Job: seal two cables where they enter a motor's connector hood, to IP65 in oil mist, and hold their jackets.

The seat in the hood tapers from 36.5 x 21 mm at its mouth (corner radius 6.5) to 30.4 x 18 mm (radius 3.4) at 6 mm depth. Clamp plates bolt flat against the mouth and can press the part in by 1 mm. From the seat's centre, the feedback cable lies 10 mm to the left, with a jacket of 8.8 to 9.5 mm. The power cable lies 8 mm to the right, at 12 to 13 mm.

The cables come with plugs fitted that are wider than their jackets. Some motors are stored or tested with one cable missing and must still keep dirt out. Quantity: 12,000 a year.

One NBR block serves both cables. It fills the tapered seat exactly and stands 1 mm out of it, so the clamp plates drive it down the taper. The taper turns that 1 mm into squeeze all round, against the hood and onto the jackets.

The bores are 8.2 and 11.4 mm. Even the thinnest jackets are 0.6 mm larger, so the rubber already grips them before the clamps are tightened.

A membrane of 0.8 mm shuts each bore at its inner end. It stays in place until a cable needs the entry and is then cut out.

The block is compression moulded, parted at its outer face; the taper lets it out of the mould. A knife then slits it from each bore to the edge, so that it opens round a cable behind its plug. The wedging closes the slits again. The thinnest wall, beside the feedback bore just behind its membrane, is 1.3 mm, measured square to the taper.

CAD program (CadQuery, mm):

```python
"""Entry seal. A grommet that the cable clamps wedge into the hood, and so onto the cables' jackets.
Membranes shut it until they are cut out; a knife slit from each bore to the edge lets it over a cable with plugs"""

import cadquery as cq

ENTRIES = ((-10, 10), (8, 14))  # x, and diameter of the opening in the clamp plates: feedback cable, power cable
WINDOW, WINDOW_R = (30.4, 18), 3.4  # the power plug, as wide as its connector, passes it on its side
SEAT_MOUTH, SEAT_MOUTH_R, SEAT_DEPTH, SEAL_PROUD = (36.5, 21), 6.5, 6, 1  # the entry seal's tapered seat, and what the cable clamps press in
CABLE_BORES, MEMBRANE = (8.2, 11.4), 0.8  # for jackets of 8.8 to 9.5 and 12 to 13


def seal_seat():
    """The taper that the entry seal fills, from its narrow end at z = 0."""
    window = cq.Sketch().rect(*WINDOW).vertices().fillet(WINDOW_R).reset()
    mouth = cq.Sketch().rect(*SEAT_MOUTH).vertices().fillet(SEAT_MOUTH_R).reset()
    return (
        cq.Workplane("XY")
        .placeSketch(window, mouth.moved(cq.Location((0, 0, SEAT_DEPTH))))
        .loft(ruled=True)
    )


seal = seal_seat().faces(">Z").wires().toPending().extrude(SEAL_PROUD)
for (x, _), bore in zip(ENTRIES, CABLE_BORES):
    seal = seal.cut(
        cq.Workplane("XY", origin=(x, 0, MEMBRANE)).circle(bore / 2).extrude(SEAT_DEPTH + SEAL_PROUD)
    )

result = seal
```
